Inside a steam chest, a flat valve is pushed up and down by a 3 mm spindle with an M3 thread, and this piece passes the motion on while leaving the valve free to settle on its port face. Measured from that face, the spindle's axis is at 6 mm; the valve's back, at 9 mm, has a cross slot 4 mm high with its floor at 3.3 mm, running through the full 22 mm of the valve's width. A lengthwise groove in the valve's back, 3.2 mm wide with its floor at 4.3 mm, makes room for the spindle. The valve must be able to lift 0.2 mm to let water out. Friction is about 25 N, the steam is oily and reaches 152 °C, and 60 pieces a year are needed.

The valve has to float towards and away from its face but follow the spindle closely up and down. A rectangular block in the slot does both.

It is 3.95 mm high, so only 0.05 mm of motion is lost at each reversal. It is 5 mm thick, which puts its inner side 3.5 mm from the port face, 0.2 mm off the slot's floor: just the lift that is asked for. Its outer side stays 0.5 mm below the valve's back.

A length of 12 mm spreads the 25 N along the slot and stops the block from turning by more than about 2 degrees, so the spindle can be screwed through it without a spanner on it.

I mill it from brass C360 and tap it M3 right through. Brass cuts a clean small thread and doesn't rust in steam.

The model, in CadQuery:

```python
"""Drive nut, centred on the origin. Z is the spindle's axis, and the port face is square to X, 6 mm from the origin."""

import cadquery as cq

PLAY = 0.05  # running clearance in the valve's slot, taken off the block's height
DRIVE_NUT = (5, 12, 4)

nut = (
    cq.Workplane("XY")
    .box(*DRIVE_NUT[:2], DRIVE_NUT[2] - PLAY)
    .faces(">Z")
    .workplane()
    .hole(3)
)

result = nut
```
